Rubber buffers end the swing of a robot's wheel arms, and each needs a firm seat on the chassis. The buffer is 30 mm across and hangs below the seat on an upright M8 stud 12 mm long; its axis is 15.9 mm out from the flat face of a 6.35 mm steel side wall. At two of the four seats that wall ends 15.9 mm above the top of the rubber. With a wheel over a hole and the robot full, one buffer pushes up with about 3.5 kN. Four seats go into each robot, 480 a year, in a workshop hall.

I cut this seat from 31.75 mm square S235 bar and weld one side to the wall. Half the bar's width is 15.9 mm, which is where the stud must be, and the face is just wider than the 30 mm buffer, so the rubber is backed all over.

The slice is 15.9 mm thick. Its bottom edge must stay free of weld: the rubber comes within 0.9 mm of the wall there, and a fillet with a 3 mm throat reaches out 4.2 mm. So the welds run up both sides, with a 4 mm throat, and along the top, with a 3 mm one. The 3.5 kN acts 15.9 mm from the wall. The welds' second moment of area is 4,990 mm⁴ about a centre 10.7 mm above the bottom, so the sides' lower ends see 3,500 × 15.9 × 10.7/4,990 = 119 MPa, with 16 MPa of shear beside it. A fillet on S235 is good for about 208 MPa. A much thinner slice would shorten the side welds and raise the first figure more than in proportion.

At two of the seats the wall ends level with the seat's top, which leaves no corner for a fillet, and the side welds alone would see 166 MPa instead of 119. So the seat's top edge at the wall has a 5 mm bevel at 45°, which is filled with weld before the sides are run. With 2 mm taken off for an unfused root, that gives the 3 mm throat. The opposite edge has the same bevel and stays unfilled: one seat then fits the right and left walls without being turned.

The M8 thread goes right through. The 12 mm stud cannot bottom before the buffer is tight, and the tap needs no depth stop. Sawing, one tapped hole and the two bevels are all the work on it before welding.

The model, in OpenSCAD:

```openscad
// Buffer block.

$fn = 96;

POST = 31.75;
BUFFER_BLOCK = 15.875;
BEVEL = 5;  // for the top weld
HOLE = 8;
eps = 0.01;

module block() {
    rotate([90, 0, 0])
        linear_extrude(POST, center = true)
            polygon([
                [-POST / 2, 0],
                [POST / 2, 0],
                // both edges, as the wall is on the left or on the right
                [POST / 2, BUFFER_BLOCK - BEVEL],
                [POST / 2 - BEVEL, BUFFER_BLOCK],
                [-POST / 2 + BEVEL, BUFFER_BLOCK],
                [-POST / 2, BUFFER_BLOCK - BEVEL]
            ]);
}

difference() {
    block();
    translate([0, 0, -eps])
        cylinder(d = HOLE, h = BUFFER_BLOCK + 2 * eps);
}
```
